This flat frame gives a piezo stage its front-to-back travel: at least 120 µm, parallel, free of play.

- Datum: middle of the rear edge, on the underside; x across, y forward, z up.
- Below, two moving seats at x ±16.3 to ±20, y 11 to 19, with M2 threads at x ±18.1, y 12.5 and 17.5. They carry the frame's outer half.
- Above, the next axis stands on the driven half over a 1.2 mm spacer, held by M2.5 screws from below at x -3.5, y 22.2 and 27.2. The M2 cap screws for the seats go in from above; their heads are 3.8 mm across and 2 mm high.
- Stack: 5 x 5 x 18 mm, 28 µm, 60 N/µm, with a lappable 0.2 mm shim at each end; always compressed. At mid-length its solder joints, 2.5 mm long, stand 0.75 mm out of the two sides that face the links.
- Stop shims: 3.5 x 5 x 0.3 mm, glued to the driven half's horns at x ±14.2, y 17.5 once the preload has widened the cuts there, so that these shut before the links yield.
- Load: 15 N along any axis at z 21.7. Tilt should be small.
- Room: 9 mm thick, M2 heads included; a cover's inner faces lie at x ±18.8 beyond y 22, and its front at y 33.8.
- Years of scanning; 300 a year.

A push 21.7 mm above the frame's underside tries to tilt it, so the guide leaves should lie far apart. The legs run on to y 30, narrowed to x ±18 inside the cover, which puts the two rows 23.9 mm apart.

The diamond round the stack has links of 8.68 mm run and 1.41 mm rise. The ideal gain is 6.2: 172 µm before elastic losses, and at most 60/6.2² = 1.6 N/µm from the stack. The seats' gap is 0.038 mm short, which preloads the ceramic.

The material is 17-4PH, 8 mm thick, milled and aged. The 0.35 mm cuts are then made by wire, since no cutter reaches through them. Necks are 0.35 mm thick and leaf ends 0.15 mm.

Recesses 2.4 mm deep sink the M2 heads 0.4 mm below the top face, and leave 5.6 mm of steel under them. A 6 mm hole lightens the long driven half.

The model, in build123d:

```python
"""Middle frame. The Y frame: its legs are screwed to the Z frame, and its waist carries the X frame.
Here z = 0 is the middle of the thickness, 4 mm above the brief's datum."""

from collections import namedtuple
from build123d import *

SIZE = 40
EDGE = SIZE / 2
M2_CLEAR = 2.2
M2_5_CLEAR = 2.7
PITCH = 5  # of the screws in the frames' joints
FRAME_T, LEG_Y, PAD_Y, MIDDLE_LEG_END = 8, 5, 22, 21
Frame = namedtuple("Frame", "foot row horn_top end waist rise stop squeeze leaf hinge neck link")
Y_FRAME = Frame((15, 0, 4), 4.3, 17.5, 30, 6.1, 1.41, 0.43, 0.038, 0.15, 0.35, 1.45, 1.7)
PAD_H = 0.4
CUT, CUT_R, START_D = 0.35, 0.15, 0.8  # wire cut and its start holes
PAIR, SLOT, SLOT_R = 1.4, 1, 0.3  # over two guide leaves, and the least slot between their ends
LEAF_NECK = 2  # the ends of a ribbed leaf that stay thin
LEG_X, TOE_X, TOE_L = 16.3, 15.6, 1.2  # the toes stop the horns on their way back
POST_X, BOSS_X, TIP_X, TIP_W = 0.5, 1.2, 10.6, 1.2  # the lower leaves run from the foot's boss to the horns' tips
LINK_RAMP, LINK_R = 0.3, 0.35
LINK_Y, BRIDGE_X = 3.4, 12.1  # the links leave room for the stack's solder joints
HAUNCH, SHIN_X, SHIN_R = 4, 18, 1.6  # the Y frame's longer waist and legs
LIGHT_HOLE, LIGHT_D = (2, 25), 6  # lightens that waist
LEG_HOLE_X = 18.1
PAD_HOLES = [(x, z) for x in (-LEG_HOLE_X, LEG_HOLE_X) for z in (-PITCH / 2, PITCH / 2)]
ARROW_DEPTH = 0.1
RECESS_X, RECESS_W, RECESS_DEPTH, RECESS_R = 16.1, 9.2, 2.4, 2
STACK_L = 18
SHIM_T = 0.2  # with its glue line; lapped on the cured stack to suit the frame, which sets the preload
Z_MID = 5
YOKE_HOLES = [(x, EDGE - Z_MID + z) for x, z in PAD_HOLES]
CROSS_X, CROSS_Y = 3.5, -4.7  # the X frame's foot is screwed to the Y frame's waist here, near the platform's middle
CROSS_YS = [CROSS_Y - PITCH / 2, CROSS_Y + PITCH / 2]
WAIST_HOLES = [(-CROSS_X, EDGE - y) for y in CROSS_YS]


def flip_x(corners):
    return [(-x, *rest) for x, *rest in reversed(corners)]


def flip_y(corners):
    return [(x, -y, *rest) for x, y, *rest in reversed(corners)]


def profile(corners):
    """A face from corners (x, y) or (x, y, radius)."""
    with BuildSketch(mode=Mode.PRIVATE) as sketch:
        with BuildLine():
            Polyline([corner[:2] for corner in corners], close=True)
        make_face()
        for x, y, radius in (corner for corner in corners if len(corner) == 3):
            fillet(sketch.vertices().sort_by_distance((x, y, 0))[0], radius)
    return sketch.sketch


def link_flank(frame, side):
    """Inner (-1) or outer (+1) flank of an amplifier link, from post to seat, about the stack's axis."""
    seat = STACK_L / 2 + SHIM_T - frame.squeeze / 2
    inner, outer, thin, thick = POST_X + frame.neck, seat - frame.neck, frame.hinge, frame.link
    stations = [(POST_X, thin), (inner, thin), (inner + LINK_RAMP, thick), (outer - LINK_RAMP, thick), (outer, thin), (seat, thin)]
    return [(x, LINK_Y + frame.rise * (seat - x) / (seat - POST_X) + side * t / 2, LINK_R) for x, t in stations]


def bridge_room(frame):
    """Half the height of the room that the amplifier lies in."""
    return max(y for _, y, _ in link_flank(frame, 1)) + CUT


def stack_y(frame):
    return frame.row + PAIR + bridge_room(frame)


def leaf_pairs(frame):
    """Both ends and the middle line of the lower and the upper pair."""
    return [(BOSS_X, TIP_X, frame.row + PAIR / 2), (frame.waist, TOE_X, frame.end - PAD_H - PAIR / 2)]


def leaf_slot(frame, start, end, y):
    """Parts two leaves, which are ribbed between their ends."""
    reach, flank = (end - start) / 2, PAIR / 2 - frame.leaf
    quarter = [(reach, flank, SLOT_R), (reach - LEAF_NECK, flank, SLOT_R), (reach - LEAF_NECK - SLOT_R, CUT / 2)]
    half = flip_y(quarter) + quarter
    return [(start + reach + u, y + v, *r) for u, v, *r in half + flip_x(half)]


def bridge_cut(frame):
    """Frees two links and their seat from the core."""
    flank, room, bevel = link_flank(frame, 1), bridge_room(frame), BRIDGE_X - TIP_X
    seat_top = LINK_Y + frame.hinge / 2
    bridge = [(POST_X, room, CUT_R), *flank, (TIP_X, seat_top), (BRIDGE_X, seat_top - bevel)]
    core = [(BRIDGE_X + CUT, seat_top - bevel + CUT), (TIP_X, seat_top + 2 * CUT)]
    corners = [*bridge, *flip_y(bridge), (TIP_X, -room, CUT_R), *flip_y(core), *core, (TIP_X / 3, room)]
    return [(x, stack_y(frame) + y, *r) for x, y, *r in corners]


def knee(frame):
    """Where a horn's flank turns in toward its tip."""
    return LEG_X - CUT, frame.row + LEG_X - CUT - TIP_X - TIP_W


def horn_cut(frame):
    """Frees a horn from foot and leg. Its tip and its top are the stops; over a low horn it opens into a window."""
    (x, y), floor, tip = knee(frame), frame.row - frame.stop, TIP_X + TIP_W
    toe, leaf = frame.horn_top + CUT, frame.end - PAD_H - PAIR
    top = [(frame.waist, leaf), (frame.waist, frame.horn_top)]
    if toe + SLOT < leaf:
        haunch = min(frame.horn_top + HAUNCH, leaf - 2 * CUT)
        top = [(TOE_X - TOE_L, toe), (TOE_X, leaf), top[0], (frame.waist, haunch), (BRIDGE_X, frame.horn_top)]
    return [(*corner, CUT_R) for corner in [(BOSS_X, frame.row), (BOSS_X, floor), (tip + CUT_R, floor), (LEG_X, y - CUT), (LEG_X, toe),
                                            *top, (x, frame.horn_top), (x, y), (tip, frame.row)]]


def wire_cuts(frame):
    """The through cuts that free amplifier, leaves and core, and leave a pad on each leg"""
    seat = link_flank(frame, -1) + flip_y(link_flank(frame, -1))
    stack = [(x, stack_y(frame) + y, r) for x, y, r in seat + flip_x(seat)]
    relief = [(LEG_X, frame.end - PAD_H, CUT_R), (LEG_X, frame.end + 1)]
    right = [*[leaf_slot(frame, *pair) for pair in leaf_pairs(frame)], bridge_cut(frame), horn_cut(frame)]
    return [relief + flip_x(relief), stack, *[side for cut in right for side in (cut, flip_x(cut))]]


def start_holes(frame):
    """One for the wire in each closed cut"""
    right = [*[(end - SLOT, y) for _, end, y in leaf_pairs(frame)], (TIP_X - SLOT, frame.row + PAIR + SLOT), knee(frame)]
    return [*flip_x(right), (0, stack_y(frame)), *right]


def frame_outline(frame):
    """The Y frame's legs run on inside the cover, to spread its leaves"""
    x, y, radius = frame.foot
    leg = [(EDGE, MIDDLE_LEG_END), (SHIN_X, MIDDLE_LEG_END, SHIN_R), (SHIN_X, frame.end)] if frame.end > PAD_Y else [(EDGE, frame.end)]
    half = [(x, y), (x, LEG_Y, radius), (EDGE, LEG_Y), *leg]
    return half + flip_x(half)


def flexure(frame, holes, arrow=()):
    """What the three frames share. holes: the places of each diameter."""
    with BuildPart() as body:
        with BuildSketch():
            add(profile(frame_outline(frame)))
            for cut in wire_cuts(frame):
                add(profile(cut), mode=Mode.SUBTRACT)
            for d, places in {START_D: start_holes(frame), **holes}.items():
                with Locations(places):
                    Circle(d / 2, mode=Mode.SUBTRACT)
        extrude(amount=FRAME_T / 2, both=True)
        if arrow:
            with BuildSketch(Plane.YZ.offset(EDGE)):
                for start, end in zip(arrow, arrow[1:]):
                    SlotCenterPoint((Vector(start) + Vector(end)) / 2, end, 2 * ARROW_DEPTH)
            extrude(amount=-ARROW_DEPTH, mode=Mode.SUBTRACT)
    return body.part


with BuildPart() as frame:
    add(flexure(Y_FRAME, {M2_CLEAR: YOKE_HOLES, M2_5_CLEAR: WAIST_HOLES, LIGHT_D: [LIGHT_HOLE]}))
    with BuildSketch(Plane.XY.offset(FRAME_T / 2)):
        with Locations((-EDGE, EDGE - Z_MID), (EDGE, EDGE - Z_MID)):
            RectangleRounded(2 * (EDGE - RECESS_X), RECESS_W, RECESS_R)
    extrude(amount=-RECESS_DEPTH, mode=Mode.SUBTRACT)

result = frame.part
```
